- 400 a year, one per drone.
- Holds a satellite receiver's mast and a radio aerial on one of the drone's arms, just outside the canopy. Datum: the arm's axis at the canopy's corner; x runs outward.
- Arm: a smoothly tapering casting, 56 × 40 mm with 5 mm corners at x = 0, and 48 × 38.5 mm with 8 mm corners at x = 18. These widths are at mid-height; above and below it the flanks lean in by 1.5 degrees of draft. It may not be drilled. Its outer end, at x = 127, is free when this part is fitted.
- Canopy: its lip reaches x = 2.
- Mast: 6 mm rod, upright, at x = 8, its foot 23 mm above the axis. It carries a 30 g receiver about 90 mm higher.
- Aerial: 7 mm across, 5 g. Its inner end lies at x = 5, 12 mm to the right looking outward and 30 mm below the axis. It points outward and 28 degrees down, and its lead leaves from the inner end.
- Vibration, rain and sun.

The arm gives me no flat face and no hole, so I go round it. A closed ring slides on from the arm's outer end, and is bonded. Its bore follows the casting with 0.15 mm all round for adhesive.

The taper must not serve as the stop. Each flank closes in by 4 mm over 18 mm, and the corners, whose radius grows, by up to 4.9 mm. So the ring would slide 0.15 × 18 / 4.9 = 0.55 mm too far, squeeze the adhesive off the corners and nearly all of it off the flanks, and come within 0.45 mm of the canopy's lip. A gauge holds the ring's outer face 127 − 14 = 113 mm from the arm's outer end until the adhesive has set.

That bore, an upright seat and a seat at 28 degrees would need a mould with several slides. At 400 a year I print the part in PA12 powder, which needs no supports and makes all three in one piece.

The ring runs from x = 3, clear of the canopy's lip, to x = 14. It is about 2.5 mm thick above and below the arm.

On top, a boss holds the mast in an 11 mm deep blind hole, whose floor sets the mast's height. Underneath, a second boss carries the aerial. Its hole is 7.2 mm and goes right through, so the lead can leave at the back. Both are bonded in.

The model, in CadQuery:

```python
"""Mast collar."""

import math
import cadquery as cq

ARM_Z = 540
ROOT_R = 146
ROOT_W, ROOT_H = 56, 40
MAST_R = 153
MAST_D = 6
MAST_Z = 563
COLLAR_X, COLLAR_WALL, COLLAR_BOSS, COLLAR_TOP = (3, 14), 2.5, 11, 34
WHIP_AT = (5, -12, -30)
WHIP_DIP = 28
WHIP_D = 7
ROOT_DRAFT = 1.5
FLARE = [(0, ROOT_W, ROOT_H, 5), (18, 48, 38.5, 8), (38, 40.5, 36.5, 12), (60, 36, 35, 15), (82, 34, 34, 16)]
UP = (True, True, False)


def tan(degrees):
    return math.tan(math.radians(degrees))


def drill(at, along, d, depth, start=0):
    """The tool for a round hole."""
    plane = cq.Plane(origin=at, normal=along)
    return cq.Workplane(plane).workplane(offset=start).circle(d / 2).extrude(depth)


def arm_section(x, width, height, corner, draft):
    """A rounded section across the inner arm, whose sides lean in from its middle by the mould's draft."""
    w, h = width / 2, height / 2
    lean = h * tan(draft)
    points = [(w, 0), (w - lean, h), (lean - w, h), (-w, 0), (lean - w, -h), (w - lean, -h), (w, 0)]
    shape = cq.Sketch().polygon(points).vertices(">Y or <Y").fillet(corner).reset()
    return shape.moved(cq.Location(cq.Vector(0, 0, x)))


x, width, height, corner = FLARE[0]
collar = (
    cq.Workplane("YZ", origin=(COLLAR_X[0], 0, 0))
    .rect(width + 2 * COLLAR_WALL - 2, height + 2 * COLLAR_WALL)
    .extrude(COLLAR_X[1] - COLLAR_X[0])
    .edges("|X")
    .fillet(corner + COLLAR_WALL)
)
mast_boss = cq.Workplane("XY", origin=(MAST_R - ROOT_R + 1, 0, ROOT_H / 2)).box(
    COLLAR_BOSS - 1, COLLAR_BOSS, COLLAR_TOP - ROOT_H / 2, centered=UP
)
whip_boss = cq.Workplane("XY", origin=(sum(COLLAR_X) / 2, WHIP_AT[1], -ROOT_H / 2 - 22)).box(
    COLLAR_BOSS, COLLAR_BOSS + 1, 22, centered=UP
)
arm = (
    cq.Workplane("YZ")
    .placeSketch(*[arm_section(x, w + 0.3, h + 0.3, r + 0.15, ROOT_DRAFT) for x, w, h, r in FLARE])
    .loft()
)
whip_way = (math.cos(math.radians(WHIP_DIP)), 0, -math.sin(math.radians(WHIP_DIP)))

result = (
    collar.union(mast_boss)
    .union(whip_boss)
    .cut(arm)
    .cut(drill((MAST_R - ROOT_R + 1, 0, MAST_Z - ARM_Z), (0, 0, 1), MAST_D + 0.2, 20))
    .cut(drill(WHIP_AT, whip_way, WHIP_D + 0.2, 30, start=-12))
)
```
